A robot's pedestal is a welded frame of square posts and level rails. When the arm runs into its swing stop, each side of the frame is sheared sideways. This part keeps one upper bay square.

- Two steel posts, 100 mm square, face each other 800 mm apart. Measured back from their outer faces, their flat sides run from 16 to 84 mm.
- Rails close the bay below and above, with 330 mm clear height between them.
- A cover panel lies within the first 2 mm behind the posts' outer faces; stay behind it.
- Shear of 30 kN along the bay, in either direction.
- Leave room to work all round both ends.
- Indoors, coolant mist.
- 4,800 a year.

One diagonal that can push and pull is enough, so I use a square tube rather than a pair of flat ties. At 16° it climbs 800 × tan 16° = 229 mm. With the 52 mm that the tube measures along the post, it takes 281 of the 330 mm and leaves 24 mm at each end for the torch.

The force along it is 30 / cos 16° = 31 kN. A tube of 50 × 50 × 4 has about 695 mm² of steel, so it carries 45 MPa, and at 832 mm long it is far from buckling. Its 50 mm width also sits wholly on the post's 68 mm flat, clear of the rounded corners.

S235 tube welds without preheating. The piece needs only two saw cuts, both mitred at 16° and parallel, so that each end lies flat on its post. It has no holes and no end plates.

CAD program (OpenSCAD, mm):

```openscad
// Upper brace. It is drawn along z, from the middle of one sawn end; in the bay it lies 16 degrees from level.

$fn = 96;

POST_W = 100;
FRAME_HALF = 500;
RAIL_L = 2 * (FRAME_HALF - POST_W);
BRACE_W = 50;
BRACE_WALL = 4;
BRACE_SLOPES = [40, 16];

module rounded_rectangle(w, h, r) {
    offset(r = r)
        offset(delta = -r)
            square([w, h], center = true);
}

module box_tube(w, h, wall, length) {
    linear_extrude(height = length)
        difference() {
            rounded_rectangle(w, h, 2 * wall);
            rounded_rectangle(w - 2 * wall, h - 2 * wall, wall);
        }
}

function brace_length(slope) = RAIL_L / cos(slope);

slope = BRACE_SLOPES[1];

intersection() {
    translate([0, 0, -BRACE_W])
        box_tube(BRACE_W, BRACE_W, BRACE_WALL, brace_length(slope) + 2 * BRACE_W);

    // The sawn ends are parallel, RAIL_L apart square to the cuts.
    rotate([0, -slope, 0])
        translate([-RAIL_L, -BRACE_W, 0])
            cube([2 * RAIL_L, 2 * BRACE_W, RAIL_L]);
}
```
